A dust bag sits in a drawer that closes a suction chamber. This part keeps air from leaking in round the drawer's front while a fan empties a robot's bin into the bag.

- Chamber opening: 214 × 145.2 mm, with 8 mm corners on the right and square ones on the left.
- Sealing land round it: 5.4 mm wide on the right, top and bottom. On the left there is only the edge of a 1.2 mm wall, flush with the opening.
- Drawer flange: at the face that takes the seal, reaches 3.3 mm past the opening, 3.2 mm on the left.
- Drawer body behind the flange: 213.5 × 144.8 mm, corner radius 7.8 mm.
- Gap between flange and land when shut: 2 mm, set by two pairs of magnets that meet face to face, both above the opening. At its foot the drawer can move in another 0.3 mm before the lower edge of its front panel meets the station's housing. The chamber's vacuum pulls the drawer inward.
- The drawer is opened by hand for every new bag; fine dust is present.
- Quantity: 300,000 a year.

The gap is flat and, with the fan off, nearly even, so a ring cut from closed-cell foam sheet on a steel-rule die is enough. No mould is needed.

The sheet is 3 mm thick and is squeezed to 2 mm, a third of its thickness. That takes up some warp in two large mouldings. The foam should be soft, because magnets alone must start the squeeze before the vacuum adds to it. Each kPa of vacuum pulls the drawer in with about 31 N, and below the magnets only the foam resists until the panel's edge lands, 0.3 mm further in. While the fan runs, the foam at the foot is therefore squeezed to about 1.7 mm, by 43%, and further as the panel bends. That seals it tighter, but the foam must also have a low compression set.

The band is 3.2 mm wide, 0.1 mm inside the flange's edge. Its inner edge follows the drawer's body with 8 mm corners and clears it by about 0.2 mm, so it can be bonded round it. On the left the band covers the whole 1.2 mm wall edge and overhangs it by 1.9 mm on the far side. The seal is narrowest there, so that is the side to check for leaks.

CAD program (OpenSCAD, mm):

```openscad
// Drawer gasket.

$fn = 96;

FRAME = [-181, 181, 143, 293];
PARTITION_X = -36;

x0 = PARTITION_X + 0.7;
x1 = FRAME[1] - 2.4;
z0 = FRAME[2] + 2.4;
z1 = FRAME[3] - 2.4;

// A rectangle with corners of radius r, grown outwards by grow.
module rect(x0, x1, y0, y1, r, grow = 0) {
    offset(r = r + grow)
        translate([x0 + r, y0 + r])
            square([x1 - x0 - 2 * r, y1 - y0 - 2 * r]);
}

module gasket() {
    translate([0, 0, -1])
        linear_extrude(height = 3)
            difference() {
                rect(x0, x1, z0, z1, 3, 3.2);
                rect(x0, x1, z0, z1, 8);
            }
}

gasket();
```
